Each thruster of a small underwater vehicle is held by its 63 mm motor sleeve between two clamp halves, and this is the half that joins it to the vehicle; twelve are needed a year. Three stays, 7.5 x 2 mm, lie along the sleeve 120° apart, one of them opposite the mount; the other half is 56 mm long and brings M5 bolts at 38.5 mm either side of the sleeve's axis and 17.5 mm either side of mid-length, and the sleeve has a 5.6 mm hole, 19 mm from mid-length on the mount side, to set its height. The mount's 44 mm face lies 48 mm from the sleeve's axis, with a 32 mm spigot up to 6 mm long, a key 6 mm wide and 4 mm high across the face, square to the sleeve's axis, and a central M6 screw with a button head 3.3 mm high on an 18 x 1.6 mm washer; a knock can twist the joint with 7.4 N m, in sea water.

This half has grooves inside its bore, and hexagons, a keyway and a socket behind. Milling that takes several setups, and twelve a year pay for no mould, so the saddle is printed in PA12 powder.

It is half a ring, 76 mm outside and 56 mm long, and stops 1 mm short of the split so that the bolts can grip. Two grooves 2 mm deep take the stays. The bore is relieved beside them, so the stays drop straight in. A 5 mm stud, 2.2 mm high, enters the sleeve's hole.

M5 lock nuts sit in 8.1 mm hexagon pockets and need no spanner. A 44 mm boss reaches the mount, with a 32.6 mm socket and a 6.6 mm keyway. Under 7.4 N m each half of the key takes about 195 N, or 9 MPa.

The M6 head and its washer lie in a 19 mm recess and stay 0.6 mm clear of the sleeve. Below them 5 mm of nylon takes the clamping.

CAD program (build123d, mm):

```python
"""Clamp saddle."""

from build123d import *

TOP = (Align.CENTER, Align.CENTER, Align.MAX)
CLEAR = {3: 3.4, 4: 4.5, 5: 5.5, 6: 6.6}  # ISO 273 clearance holes
SHEET = 2
PRINT_PLAY = 0.6  # on the diameter of printed sockets
NUT_POCKET = 8.1  # across flats: an M5 nut is pushed in and stays
CLAMP_D, CLAMP_L, CLAMP_GAP = 76, 56, 2
EAR_D, EAR_H, EAR_Y, EAR_Z, EAR_SEAT = 16, 18, 38.5, 17.5, 12
BOLT_SEAT, NUT_SEAT = 16, 12  # from the split
WEB_H, WEB_Y, WEB_R = 10, 41, 20  # the scalloped flange between two ears
STUD_D, STUD_H, STUD_Z = 5, 2.2, 19  # in the saddle's bore, it sets the sleeve's height
BOSS_D, BOSS_END, SOCKET_FLOOR, SCREW_SEAT, HEAD_ROOM = 44, 48, 42, 37, 19
KEY_W, KEY_H = 6, 4
SLEEVE_D = 63
STAY_TURNS = (0, 120, 240)
NECK_W = 7.5
CROSS_D = 32
CLAMP_EARS = [(y, z) for y in (-EAR_Y, EAR_Y) for z in (-EAR_Z, EAR_Z)]


def hexagon(across_flats, z=0):
    with BuildSketch(Plane.XY.offset(z), mode=Mode.PRIVATE) as section:
        RegularPolygon(across_flats / 2, 6, major_radius=False)
    return section.sketch


def facing_plate(distance):
    """A plane square to the clamp's boss, that looks toward the mount, on the -x side."""
    return Plane((-distance, 0, 0), (0, 1, 0), (-1, 0, 0))


def clamp_half(way):
    """Half a ring with four ears, on the +x or the -x side of the split."""
    with BuildPart(mode=Mode.PRIVATE) as half:
        Cylinder(CLAMP_D / 2, CLAMP_L)
        chamfer(edges().filter_by(GeomType.CIRCLE), 1)
        with BuildSketch(Plane.YZ):
            with Locations(*CLAMP_EARS):
                Circle(EAR_D / 2)
            with GridLocations(0, 2 * EAR_Z, 1, 2):
                Rectangle(2 * EAR_Y, EAR_D)
        extrude(amount=way * EAR_H)
        with BuildSketch(Plane.YZ):
            Rectangle(2 * EAR_Y + 2 * EAR_D / 3, 2 * EAR_Z)
            with GridLocations(2 * (WEB_Y + WEB_R), 0, 2, 1):
                Circle(WEB_R, mode=Mode.SUBTRACT)
        extrude(amount=way * WEB_H)
        if way < 0:
            with BuildSketch(facing_plate(0)):
                Circle(BOSS_D / 2)
            extrude(amount=BOSS_END)
        split(bisect_by=Plane.YZ.offset(way * CLAMP_GAP / 2), keep=Keep.TOP if way > 0 else Keep.BOTTOM)
        with BuildSketch():
            Circle(SLEEVE_D / 2)
            with PolarLocations(SLEEVE_D / 2, len(STAY_TURNS)):
                Rectangle(2 * SHEET, NECK_W + PRINT_PLAY)
            if way < 0:  # lets two stays drop straight in
                lip = Vector(SLEEVE_D / 2 + SHEET, -(NECK_W + PRINT_PLAY) / 2).rotate(Axis.Z, STAY_TURNS[1])
                Rectangle(-lip.X, 2 * lip.Y, align=(Align.MAX, Align.CENTER))
        extrude(amount=CLAMP_L, both=True, mode=Mode.SUBTRACT)
        with Locations(*[Plane((way * CLAMP_D / 2, y, z), z_dir=(way, 0, 0)) for y, z in CLAMP_EARS]):
            CounterBoreHole(CLEAR[5] / 2, EAR_SEAT / 2, CLAMP_D / 2 - BOLT_SEAT, CLAMP_D)
    return half.part


with BuildPart() as saddle:
    add(clamp_half(-1))
    with Locations(facing_plate(BOSS_END)):
        Hole((CROSS_D + PRINT_PLAY) / 2, BOSS_END - SOCKET_FLOOR)
        Cone(CROSS_D / 2, CROSS_D / 2 + 1, 1, align=TOP, mode=Mode.SUBTRACT)
        Box(BOSS_D, KEY_W + PRINT_PLAY, 2 * KEY_H + PRINT_PLAY, mode=Mode.SUBTRACT)
    with Locations(Plane.YZ):
        CounterBoreHole(CLEAR[6] / 2, HEAD_ROOM / 2, SCREW_SEAT, BOSS_END)
    with BuildSketch(facing_plate(NUT_SEAT)):
        with Locations(*CLAMP_EARS):
            add(hexagon(NUT_POCKET))
    extrude(amount=EAR_H - NUT_SEAT, mode=Mode.SUBTRACT)
    with Locations(Plane((STUD_H - SLEEVE_D / 2, 0, STUD_Z), z_dir=(1, 0, 0))):
        Cylinder(STUD_D / 2, 2 * STUD_H, align=TOP)

result = saddle.part
```
